This part closes the filling opening at the back of a chiller and is screwed off by hand, without a tool, whenever fluid is added. It fits a stainless collar with an M48 x 3 external thread that is full to 17.5 mm below the collar's end face; that face is a flat ring from 36 to 44 mm across, and a loose rubber disc, 49.2 mm across and 2 mm thick, must be pressed on it to 1.6 mm and stay in the cap when it is off. Nitrogen at up to 6 kPa acts from inside, the fluid is fluorinated, the cabinet leaves a radius of 50 mm free round the collar's axis, and 400 are made a year.

The gas loads it little: 0.006 MPa on a circle of 44 gives 9 N. The disc asks far more: the collar's ring of 503 mm2 is 4 wide on rubber 2 thick, which can hardly spread and so is over twice as stiff as its plain modulus. At 60 Shore A, 3.6 MPa becomes 7.7, and a squeeze of a fifth takes some 775 N; with the friction given below that is 9 N m, too much for a hand. The disc must therefore be of 40 Shore A, where 1.7 MPa becomes 4.6 and the squeeze takes some 460 N. The cap therefore has to suit the hand and the thread more than the pressure. Acetal does not rust, and it does not gall on a stainless thread as a stainless cap could. At 400 a year it is turned from rod, which needs no mould.

Below a crown 7 thick, a relief 49 across and 6 deep holds the rubber disc by a slight squeeze on its rim. The thread beneath is narrower than the disc, so the disc cannot drop out when the cap is off. The relief also lets the threading tool run out.

The thread is 14 long, of which about 13 engages when the disc is squeezed. The outside of 60 leaves 5.5 of wall round the relief and a broad rim to grip, with its edges rounded. A smooth rim, though, would slip in the hand. With a friction of 0.2 in the thread and 0.3 on the disc, 460 N takes about 5.4 N m to turn, while a hand wet with fluid, pressing with 300 N in all at a friction of 0.2, holds only 1.8 N m. The rim therefore has eight hollows 3 deep, milled along its whole height with a 12 mm cutter. A second pass, 2 deep with a 20 mm cutter, breaks their long edges, and their ends are deburred. There the thumb and four fingers push on the flanks, with about 38 N each for the 5.4 N m, and 2.5 of wall is left round the relief.

The model, in FreeCAD:

```python
"""Filler cap. z = 0 is its top; the thread's relief keeps the seal."""

import FreeCAD as App
import Part
from FreeCAD import Vector

EDGE = 0.5
CAP_THREAD = (48, 3)
CAP_D = 60
CAP_H = 27
CAP_CROWN = 7
CAP_RELIEF = 6
HOLLOWS = 8  # for the fingers
HOLLOW_CUTS = ((12, 3), (20, 2))  # cutter, depth; the second pass breaks the long edges that the first leaves


d, relief = CAP_THREAD[0], -CAP_CROWN - CAP_RELIEF
bottom = Vector(0, 0, -CAP_H)

cap = Part.makeCylinder(CAP_D / 2, CAP_H, bottom)
cap = cap.makeFillet(1, [e for e in cap.Edges if abs(e.CenterOfMass.z + CAP_H) < 0.01])
cap = cap.makeFillet(2, [e for e in cap.Edges if abs(e.CenterOfMass.z) < 0.01])

for k in range(HOLLOWS):
    for cutter, depth in HOLLOW_CUTS:
        hollow = Part.makeCylinder(cutter / 2, CAP_H, Vector(CAP_D / 2 - depth + cutter / 2, 0, -CAP_H))
        hollow.rotate(Vector(0, 0, 0), Vector(0, 0, 1), k * 360 / HOLLOWS)
        cap = cap.cut(hollow)

bore = Part.makeCylinder(d / 2, CAP_H - CAP_CROWN, bottom)
groove = Part.makeCylinder((d + 1) / 2, CAP_RELIEF, Vector(0, 0, relief))
lead_in = Part.makeCone(d / 2 + EDGE, d / 2, EDGE, bottom)
cavity = bore.multiFuse([groove, lead_in]).removeSplitter()

result = cap.cut(cavity).removeSplitter()
Part.show(result)
```
